On three fingers of a powered glove, something must keep the first bone up against the stretchy back panel while the joints on both sides stay free. Yearly need: 60,000.

Zero is the front seam of that back panel. The finger's middle joint lies 7 to 12 mm ahead of zero, and the pocket for the fingertip starts 10 mm ahead. The knuckle is 32 to 41 mm behind. The back panel is 24 mm wide outside, and its sides hang 6 mm below the seam line as an allowance, from 12 mm behind zero forward. The finger needs 11 mm of depth below the seam line. The drive on the back can lift the panel off the finger with about 12 N. The piece lies on the palm side, so it must be thin enough to grip over.

A full tube of cloth would bunch up in the bend of the finger. A narrow band under the first bone is enough: it runs from 12 mm behind the seam up to it, and leaves 10 mm open before the pocket, where the middle joint folds. The joint that lies furthest ahead, at 12 mm, is 2 mm inside the pocket's soft rim, which folds with it.

It is a strip of 1 mm laminated knit, about 42 x 12 mm, die-cut flat. It bends only one way, so sewing gives it its shape.

Sewn on, it is 26 mm wide outside and 24 mm inside, and fits over the back panel's sides. It laps their whole 6 mm allowance, so the 12 N pull the seam in shear. The depth is 12 mm outside and 11 mm inside, with the lower edges rounded to 7.5 mm to follow the finger.

The part in FreeCAD (millimetres):

```python
"""Finger loop."""

import math

import FreeCAD as App
import Part
from FreeCAD import Vector

POCKET_T = 1
FINGER_STALL = (24, 9.5, 12, 8.5, 22)  # 67 round inside
POCKETS, POCKET_SIDE = {"Finger pocket": 59, "Thumb pocket": 66, "Finger loop": 12}, 4.5


def trough():
    """The loop's width, depth, edge radius and thickness."""
    width, _, pocket_depth, _, _ = FINGER_STALL
    return width + 2 * POCKET_T, pocket_depth, pocket_depth - POCKET_SIDE, POCKET_T


def pad(name, inset=0.0):
    """The solid shape of a stall's panel, below its seam on z = 0. Inset by the cloth, it is the room for the finger."""
    width, depth, radius, _ = trough()
    start, end = -POCKETS[name], 0
    y, z, r = width / 2 - inset, inset - depth, radius - inset
    m = r * (1 - math.sqrt(0.5))  # from the corner to the middle of its arc
    profile = Part.Wire([
        Part.LineSegment(Vector(start, y, 0), Vector(start, -y, 0)).toShape(),
        Part.LineSegment(Vector(start, -y, 0), Vector(start, -y, z + r)).toShape(),
        Part.Arc(Vector(start, -y, z + r), Vector(start, -y + m, z + m), Vector(start, -y + r, z)).toShape(),
        Part.LineSegment(Vector(start, -y + r, z), Vector(start, y - r, z)).toShape(),
        Part.Arc(Vector(start, y - r, z), Vector(start, y - m, z + m), Vector(start, y, z + r)).toShape(),
        Part.LineSegment(Vector(start, y, z + r), Vector(start, y, 0)).toShape(),
    ])
    return Part.Face(profile).extrude(Vector(end - start, 0, 0))


name = "Finger loop"

# The loop is the hollowed pad, cut off at the seam line and at both ends
_, _, _, thickness = trough()
result = pad(name).cut(pad(name, thickness))
Part.show(result)
```
